- Supply leads rise from a robot's foot into its turning base joint. Something must hold them still, so that the joint's twist never reaches the sockets below.
- Datum: joint axis, with z = 0 on the foot's floor.
- The main bundle is 5.3 mm thick and rises on the axis. A thinner lead joins it from x = 25. A cable tie will hold both at z = 16.
- The floor has two M3 threads at x = -18, y = ±5.
- From z = 7 upward the leads are inside a Ø17 bore, which stands still with the foot. Beyond it they are tied to a part that turns ±360°.
- The leads are tied before the joint is set on.
- Load: a light twist and pull from the wires.
- Dry, closed space. 500 a year.

The tie point lies inside a narrow bore, so only a slim finger can reach it, and it must come from the floor beside the axis. One bent strip does that: 1.5 mm 5052-H32, laser cut and bent once with a 1.5 mm inside radius.

The foot of the strip is 10 x 20 mm with two Ø3.4 holes. The finger is 6 mm wide and 21 mm high. Its face stands 2.65 mm from the axis, half the bundle's thickness, so the wires stay centred.

Its farthest corner is 5.1 mm from the axis, which leaves 3.4 mm to the bore's wall.

At z = 16 a notch 1 mm deep in each edge keeps the tie from sliding. The 4 mm left between the notches is ample for the wires' pull. The piece is tumbled, so no burr cuts the insulation.

CAD program (build123d, mm):

```python
"""Tie bracket. Its finger stands in the mouth of the joint's bore. The leads are tied to it, so that no twist reaches the sockets"""

import math
from collections import namedtuple
from build123d import *

class Sizes:
    """A named list of sizes."""

    def __init__(self, **sizes):
        vars(self).update(sizes)


ROLLER_Z = 6
FLANGES_T = 8
SEAL_W = 4
SEAL_RIB = 1
CASE_FLOOR = 6
WASHER_H = 1
TUBE_WALL, TUBE_SEAL_W, TUBE_BALL_W = 1.5, 3, 4
BRAKE_PLATE = 2
DISC_ROOM = 0.5
ENCODER_T, ENCODER_SEAT, PULLER_GAP, READ_GAP, READER = 2.5, 3, 1.5, 0.5, (5, 3.4, 2.5)
BOARD_T = 1.6
PLATE_T = 1.5
TONGUE = 8
POST_ANGLES = (60, -60, 120, -120)
ROTOR_COLLAR = 1
Socket = namedtuple("Socket", "kind mouth y pins tails")


class Cartridge(Sizes):
    """One size of drive, with its stations along the axis."""

    def __init__(self, **sizes):
        super().__init__(**sizes)
        self.rated = min(round(self.motor_torque * self.ratio * self.efficiency), self.gear_torque)
        self.roller_end = ROLLER_Z + self.roller_w
        self.cup_z = self.roller_end + 3
        self.ring_z = self.cup_z + self.cup_l
        self.ring_end = self.ring_z + self.ring_w
        self.split = self.ring_end - 1.5
        self.case_z = self.split + self.support_t
        self.ledge_z = self.split + FLANGES_T
        self.shaft_z = self.ring_end - 2
        self.washer_z = self.ring_end + SEAL_W + SEAL_RIB
        self.front_z = self.washer_z + WASHER_H
        self.rotor_z = self.front_z + self.ball_w + 0.5
        self.stack_z = self.rotor_z + 1
        self.stack_end = self.stack_z + self.stack
        self.collar_z = self.rotor_z if self.front_collar else self.stack_end + self.overhang
        self.collar_end = self.collar_z + ROTOR_COLLAR
        self.hub_z = max(self.stack_end, self.collar_end) + 0.5
        self.rear_z = self.hub_z + 1
        self.brake_z = self.rear_z + self.ball_w
        self.flats_z = self.brake_z + BRAKE_PLATE - DISC_ROOM
        self.floor_z = self.stack_end + self.coil + 1
        self.back = self.floor_z + CASE_FLOOR
        self.brake_end = self.brake_z + self.brake_l
        self.encoder_z = self.brake_end - ENCODER_SEAT
        self.tube_ball_z = self.encoder_z - TUBE_BALL_W
        self.tube_seal_z = self.tube_ball_z - TUBE_SEAL_W - 0.5
        self.track_z = self.brake_end + PULLER_GAP
        self.tube_end = self.track_z + ENCODER_T
        self.board_z = self.tube_end + READ_GAP + READER[2]
        self.post_l = round(self.board_z - self.back)
        self.board_top = self.board_z + BOARD_T
        self.plate_z = self.board_top + self.plate_rise
        self.tie_x = self.post_pcd / 2 * math.cos(math.radians(POST_ANGLES[0])) + TONGUE
        self.tie_z = self.plate_z - self.bundle / 2
        self.coil_r = (self.stator / 2 - self.rim + self.air / 2 + 1.3) / 2
        self.cam_pcd = (self.journal + self.shaft_bore) / 2
        self.tube_bore = self.tube - 2 * TUBE_WALL
        self.board_hole = round(self.tube_bore + 1)
        self.ball = self.journal, self.ball_od, self.ball_w
        self.tube_ball = self.tube, self.tube_ball_od, TUBE_BALL_W


LARGE = Cartridge(
    name="Large", axes=(1, 2, 3), motor_torque=1.3, ratio=160, efficiency=0.75, gear_torque=140, peak=204, rotor_seals="rubber FKM",
    neck=105, flange=97, pocket=74, radial_m=4, radial_l=10, radial_n=20, link_dowel=5, link_pcd=89, tube=20, tube_seal=25, tube_ball_od=27,
    roller_d=50, roller_od=80, roller_w=13, roller_pitch=64.3, roller=4.9, lip=60, retainer=95, retainer_pcd=89, retainer_n=12,
    pitch_d=63.5, cup_l=22, cup_room=68, boss=40, boss_t=5.3, cup_pcd=30, cup_m=5, cup_screw=30, cup_n=10, dowel=4, dowel_pcd=41,
    ring=85, ring_w=10, ring_pcd=75, ring_m=4, ring_screw=16, ring_n=16, ring_head=7.5, cam_screw=16, cam_n=6,
    od=103, mount_pcd=96, mount_step=15, under_lugs=(45, 135, 225, 315), case_dowels=(82.5, 262.5), case=89, support_t=4,
    stator=85, stack=20, coil=5.5, coil_groove=(63, 83), air=63, rim=2.2, rotor_bore=51, overhang=0, front_collar=True, lead_hole=6,
    journal=35, ball_od=44, ball_w=5, washer_bore=40, washer_t=0.4, shaft_bore=22, brake_seat=33, flats=31, encoder_seat=30,
    brake=60, brake_l=13, brake_pcd=54, brake_m=3, brake_screw=18, encoder=46, out_encoder=29,
    post_pcd=79, plate_rise=7, board=87, lane=20, brake_y=39.25, phase_wire="AWG16", phase_amps=12, brake_amps=0.42,
    sockets={"power": Socket("Nano-Fit 2x5", -1, 17.3, ("+48V_WRIST", *["+48V"] * 3, *["GND"] * 5, "+48V_LOGIC"), (23, 59)),
             "control": Socket("Micro-Fit 2x2", -1, 30.3, ("+24V_SAFE", "CAN_H", "GND", "CAN_L"), (25, 64))},
    bus_wire="AWG20", bus_amps=12.5, returns=4, bundle=5.3, motor_lead=37, brake_lead=33)
BRACKET_SCREWS, BRACKET_BASE, BRACKET_W, BRACKET_H, BRACKET_BEND, BRACKET_TIE = (-18, 5), (10, 20), 6, 21, 1.5, 16
CLEARANCE = {2.5: 2.9, 3: 3.4, 4: 4.5, 5: 5.5, 6: 6.6, 8: 9}
BRACKET_SPOTS, BRACKET_FACE = [(BRACKET_SCREWS[0], side * BRACKET_SCREWS[1]) for side in (1, -1)], -LARGE.bundle / 2


def bracket_base():
    with BuildSketch() as base:
        with Locations((BRACKET_SCREWS[0], 0)):
            RectangleRounded(*BRACKET_BASE, 2)
        with Locations(*BRACKET_SPOTS):
            Circle(CLEARANCE[3] / 2, mode=Mode.SUBTRACT)
    return base.sketch


def tie_notches():
    with BuildSketch() as notches:
        with Locations((0, BRACKET_W / 2), (0, -BRACKET_W / 2)):
            SlotOverall(4, 2)
    return notches.sketch


x = BRACKET_FACE - PLATE_T / 2
with BuildPart() as bracket:
    with BuildLine(Plane.XZ) as middle:
        FilletPolyline((x, BRACKET_H), (x, PLATE_T / 2), (BRACKET_SCREWS[0], PLATE_T / 2), radius=BRACKET_BEND + PLATE_T / 2)
    with BuildSketch(Plane.XY.offset(BRACKET_H)):
        with Locations((x, 0)):
            Rectangle(PLATE_T, BRACKET_W)
    sweep(path=middle.wire())
    extrude(bracket_base(), PLATE_T)
    extrude(Pos(x, 0, BRACKET_TIE) * Rot(0, 90, 0) * tie_notches(), PLATE_T, both=True, mode=Mode.SUBTRACT)

result = bracket.part
```
